The hollow base of a painting robot is held above booth pressure, and fitters reach its cables and screws from below through a round opening of 190 mm. We need the part that closes this opening.

All sizes are from the base's upright axis. The seat faces down, 11 mm above the booth floor, at the bottom of a round recess 224 mm across. It has eight M5 threads on a 206 mm circle, the first at 22.5°. A gasket that settles at 0.8 mm lies in between. The base stands flat on the floor, so nothing may reach below it, screw heads included.

Inside pressure can rise to 60 kPa before the safety valve opens. The floor gets wet with thinner and water. We build 400 robots a year.

Pressure and headroom pull against each other here. At 60 kPa a flat disc held on its 103 mm screw radius sees about 1.24 x 0.06 x 103²/4² = 49 MPa if it is 4 mm thick, well within mild steel. At 2 mm it would see 197 MPa, close to yield.

Downward, 0.8 mm of gasket, 4 mm of plate and a 5 mm M5 head use 9.8 of the 11 mm, which leaves 1.2 mm. A 5 mm plate would leave 0.2 mm. So it is 4 mm.

The disc is 220 mm across, which gives 2 mm of play all round in the recess and 4.2 mm of steel outside the 5.5 mm screw holes. A flat disc with eight holes needs no tool: it is laser-cut from S235, then zinc-plated against the wet floor.

The part in OpenSCAD (millimetres):

```openscad
// Floor plate. The origin is on the base's axis, in the face that meets the gasket, 10.2 mm above the floor; z points down.

$fn = 360;

eps = 0.01;
clear_5 = 5.5;  // clearance hole for M5
floor_plate_d = 220;
floor_plate = 4;
screw_ring_d = 206;
screw_count = 8;
screw_start = 22.5;

module ring(d, count, start = 0) {
    for (k = [0 : count - 1])
        rotate([0, 0, start + 360 * k / count])
            translate([d / 2, 0, 0])
                children();
}

difference() {
    cylinder(h = floor_plate, d = floor_plate_d);

    ring(screw_ring_d, screw_count, screw_start)
        translate([0, 0, -eps])
            cylinder(h = floor_plate + 2 * eps, d = clear_5, $fn = 96);
}
```
